In a robot's wrist, a toothed belt (HTD 5M, 9 mm wide, 410 mm long) brings the drive from a 20-tooth pulley 150 mm away to a reducer's input shaft, which should turn 1.2 times slower. Design the pulley for that shaft: 10 mm across, its shoulder 0.5 mm in front of the reducer's flat case and its end 11 mm further out, with a 3 x 3 x 10 key and an M4 thread in the end. The belt runs from 2.5 to 11.5 mm in front of the case, and a cover's inside lies at 17.8 mm. The 20-tooth pulley has its only flange on the belt's inner side, from 0 to 2 mm. The new pulley sees 3,625 rpm and 1.2 N m at peak, in a dry closed space; 400 are needed yearly.

A ratio of 1.2 on 20 teeth gives 24, and so a toothed rim 37.1 mm across. The belt pulls with only 1.2 / 0.019 = 63 N, so aluminium bar is enough: 6061-T6, turned, with the grooves milled.

The rim is 10 mm wide for the 9 mm belt and starts 2 mm in front of the reducer's case. A 2 mm flange on that side would rub on the case, so the single flange, 41 mm across, is on the outer side. The 20-tooth pulley's flange keeps the belt from running inward.

The pulley is drawn against the shaft's shoulder by a washer and an M4 screw in the shaft's end. For that a 26 mm hub reaches back to the shoulder, and the bore is 11.5 mm long, half a millimetre more than the shaft, so the washer presses on the pulley.

Laid on the flange, the 4 mm washer would reach 18 mm and touch the cover; sunk 2 mm deep it ends at 16.

The part in CadQuery (millimetres):

```python
"""The pulley on the reducer's input shaft (J5 is the wrist's tilting axis).
z = 0 is the flange's outer face, 14 mm in front of the reducer's case; z runs toward the case."""

import math
import cadquery as cq

BELT_PITCH = 5
PITCH_LINE = 0.57
PULLEY_W, PULLEY_FLANGE = 10, 2
PULLEY_HUB, END_WASHER, END_GAP = 26, (20, 4), 0.5  # a washer draws each keyed pulley onto its shaft's shoulder, and stays this far off the shaft's end
GROOVE_5M, GROOVE_5M_ROOT, GROOVE_5M_TIP, GROOVE_5M_FLARE = 2.2, 1.6, 0.5, 6  # HTD 5M pulley groove: depth, root radius, tip radius and flank angle
CHEEK_X = (41, 55)
J5_TEETH = (20, 24)
J5_MOTOR_X = 44
J5_BELT_X = 57.5
J5_SHAFT = 10
J5_MOTOR_SHAFT_L = 22.5  # ordered with a short shaft

# The keyed input shaft of a reducer. Its end (shaft_l) and its shoulder (collar) are measured from the wrist's middle, 55 mm behind the case's face.
shaft_l = J5_MOTOR_X + J5_MOTOR_SHAFT_L
key = (3, 3, 10)  # width, height, length
collar = CHEEK_X[1] + 0.5


def polar(r, angle):
    return r * math.cos(math.radians(angle)), r * math.sin(math.radians(angle))


def pulley_r(teeth):
    return round(teeth * BELT_PITCH / math.tau - PITCH_LINE, 2)


PULLEY_L = PULLEY_FLANGE + PULLEY_W
PULLEY_RISE = J5_BELT_X - 0.5 + PULLEY_L


def pulley_profile(teeth):
    """The flange lies at z = 0 to 2, the teeth above it. A keyed pulley's hub reaches from its shaft's shoulder to the end washer."""
    r, hub = pulley_r(teeth), PULLEY_HUB / 2
    rim = [(r + 2, 0), (r + 2, PULLEY_FLANGE), (r, PULLEY_FLANGE)]
    bore, shoulder, washer = J5_SHAFT / 2, PULLEY_RISE - collar, PULLEY_RISE - shaft_l - END_GAP
    recess = END_WASHER[0] / 2 + 0.5
    return [(bore, washer), (recess, washer), (recess, 0), *rim, (r, PULLEY_L), (hub, PULLEY_L), (hub, shoulder), (bore, shoulder)]


def groove_flank(teeth):
    """The +y side of a groove that opens along +x: where its tip radius leaves the rim, the middle of that radius, and where its straight flank starts and ends."""
    r, along, across = pulley_r(teeth), cq.Vector(*polar(1, GROOVE_5M_FLARE)), cq.Vector(*polar(1, GROOVE_5M_FLARE + 90))
    low = cq.Vector(r - GROOVE_5M + GROOVE_5M_ROOT, 0) + across * GROOVE_5M_ROOT
    beside = low + across * GROOVE_5M_TIP
    run = math.sqrt((r - GROOVE_5M_TIP) ** 2 - beside.dot(across) ** 2) - beside.dot(along)
    centre = beside + along * run
    outward = centre.normalized()
    tip = centre + (outward - across).normalized() * GROOVE_5M_TIP
    return [(p.x, p.y) for p in (outward * r, tip, low + along * run, low)]


def mirrored(p):
    return p[0], -p[1]


teeth = J5_TEETH[1]

r, (rim, tip, high, low) = pulley_r(teeth), groove_flank(teeth)

groove = (
    cq.Workplane("XY", origin=(0, 0, PULLEY_FLANGE))
    .moveTo(r + 1, rim[1])
    .lineTo(*rim)
    .threePointArc(tip, high)
    .lineTo(*low)
    .threePointArc((r - GROOVE_5M, 0), mirrored(low))
    .lineTo(*mirrored(high))
    .threePointArc(mirrored(tip), mirrored(rim))
    .lineTo(r + 1, -rim[1])
    .close()
    .extrude(PULLEY_L)
    .val()
)
grooves = cq.Workplane("XY").polarArray(0, 0, 360, teeth).eachpoint(lambda loc: groove.moved(loc))

keyway_reach = J5_SHAFT / 2 + key[1] * 0.4 + 0.4
keyway = cq.Workplane("XY").box(keyway_reach, key[0], 2 * shaft_l, centered=(False, True, True))

wheel = (
    cq.Workplane("XZ")
    .polyline(pulley_profile(teeth))
    .close()
    .revolve(360, (0, 0), (0, 1))
    .edges(cq.selectors.RadiusNthSelector(0))
    .chamfer(0.4)
    .faces(">Z")
    .edges(cq.selectors.RadiusNthSelector(-1))
    .chamfer(0.4)
    .cut(grooves)
    .cut(keyway)
)

result = wheel
```
